- Upright at the machine end of a mesh guard panel, from 395 to 1,705 mm above the floor. Datum: its lower end.
- On one side, rails of 44.45 mm square tube butt against it, centred 22.2 and 1,287.8 mm up; on the opposite side, two short arms at the same heights tie it to the machine's frame. One of the guards has a third rail, centred 408 mm up.
- Mesh is welded to a third face, overlapping it by 12 mm.
- The fourth face carries a start-button box on two M5 screws, 705 and 785 mm up.
- The same upright serves the left and right guards; only one has the box.
- Someone may lean on it with 500 N at mid-height.
- 120 a year.

Taking the rails' own section, 44.45 mm square tube, makes every joint flush and leaves flat faces for mesh and box. The wall is 2 mm.

With 500 N in the middle of the 1,266 mm between rails, the moment is 158,000 N mm. The screws' holes lie near that place and leave a section modulus of about 3,900 mm³, so the stress is about 40 MPa, and the stile gives about 1 mm.

A 2 mm wall is too thin to tap for M5, so the box's face has two 7 mm holes for rivet nuts, opposite the mesh. The side without a box has the same holes and leaves them empty, which saves a second version.

It is mild steel, sawn square to 1,310 mm, drilled, and painted with the welded panel.

CAD program (CadQuery, mm):

```python
"""Guard stile."""

import cadquery as cq

RIVET_NUT = {5: (7, 10), 6: (9, 11), 8: (11, 13)}  # hole, length as set

GUARD = 44.45
WALL = 2
GUARD_LOW = 395
GUARD_TOP = 1705
START_BOX_AT = (-534, 1140)
START_BOX_SCREWS = (-40, 40)


def bar(width, length, radius):
    """A square bar with rounded corners, standing on the XY plane."""
    return (
        cq.Workplane("XY")
        .box(width, width, length, centered=(True, True, False))
        .edges("|Z")
        .fillet(radius)
    )


length = GUARD_TOP - GUARD_LOW
tube = bar(GUARD, length, 2 * WALL).cut(bar(GUARD - 2 * WALL, length, WALL))

# Holes in one wall of a tube, which is too thin to tap.
rivet_nuts = (
    cq.Workplane("XZ", origin=(0, -GUARD / 2, 0))
    .pushPoints([(0, START_BOX_AT[1] + z - GUARD_LOW) for z in START_BOX_SCREWS])
    .circle(RIVET_NUT[5][0] / 2)
    .extrude(-6)
)

result = tube.cut(rivet_nuts)
```
